A plastic cargo tub stands above a thin metal floor in a robot. Three bearers, running front to back, fill the space between and carry the tub.

- Datum: the axis about which the robot's door turns, y to the rear.
- The floor's top face is at z = 387. For each bearer it has two 3.4 mm holes, 70 mm either side of the bearer's middle.
- The tub's flat underside is at z = 417, with countersunk M3 holes 95 mm either side of the middle.
- The bearers' middles are at (75, 12), (-75, 12) and (0, 35).
- A flange of the door sweeps past at radius 170 and beyond. The tub's sill needs support as near to it as possible.
- The whole load, 150 N, may stand over one bearer.
- Screws go in from below the floor and from inside the tub.
- 6,000 a year.

The gap of 417 - 387 = 30 mm fixes the height, and a stock rectangular tube fills it without machining. It is 20 × 30 mm in aluminium 6063-T6 with 3 mm walls, sawn to length and tapped.

The length is 264 mm. At the outer positions the rear corners then reach radius 167, and at the middle one the same, so the door's flange passes with nearly 3 mm to spare. One length serves all three places.

The 3 mm walls give M3 screws six turns of thread, two in the bottom at ±70 mm and two in the top at ±95 mm. The ends stay open.

Strength is no issue. With 150 N at the middle and support only at the ends, the stress is 150 × 264 / 4 / 1,925 = 5 MPa.

The part in FreeCAD (millimetres):

```python
"""Bay bearer. The origin is the middle of its underside, which stands on the floor; y runs to the rear."""

import FreeCAD as App
import Part
from FreeCAD import Vector

BEARER_L, BEARER_W, BEARER_H, BEARER_WALL = 264, 20, 30, 3
BEARER_SCREW_Y = 70
LINER_SCREW_Y = 95


def holes(points, d, depth, z=0):
    """Round holes from a plane along its normal."""
    return [Part.makeCylinder(d / 2, abs(depth), Vector(x, y, min(z, z + depth))) for x, y in points]


def slab(x0, x1, y0, y1, z0, z1):
    return Part.makeBox(x1 - x0, y1 - y0, z1 - z0, Vector(x0, y0, z0))


bearer = slab(-BEARER_W / 2, BEARER_W / 2, -BEARER_L / 2, BEARER_L / 2, 0, BEARER_H)
bearer = bearer.cut(slab(BEARER_WALL - BEARER_W / 2, BEARER_W / 2 - BEARER_WALL, -BEARER_L, BEARER_L, BEARER_WALL, BEARER_H - BEARER_WALL))
bearer = bearer.cut(holes([(0, BEARER_SCREW_Y), (0, -BEARER_SCREW_Y)], 3, BEARER_WALL))
bearer = bearer.cut(holes([(0, LINER_SCREW_Y), (0, -LINER_SCREW_Y)], 3, -BEARER_WALL, BEARER_H))

result = bearer
Part.show(result)
```
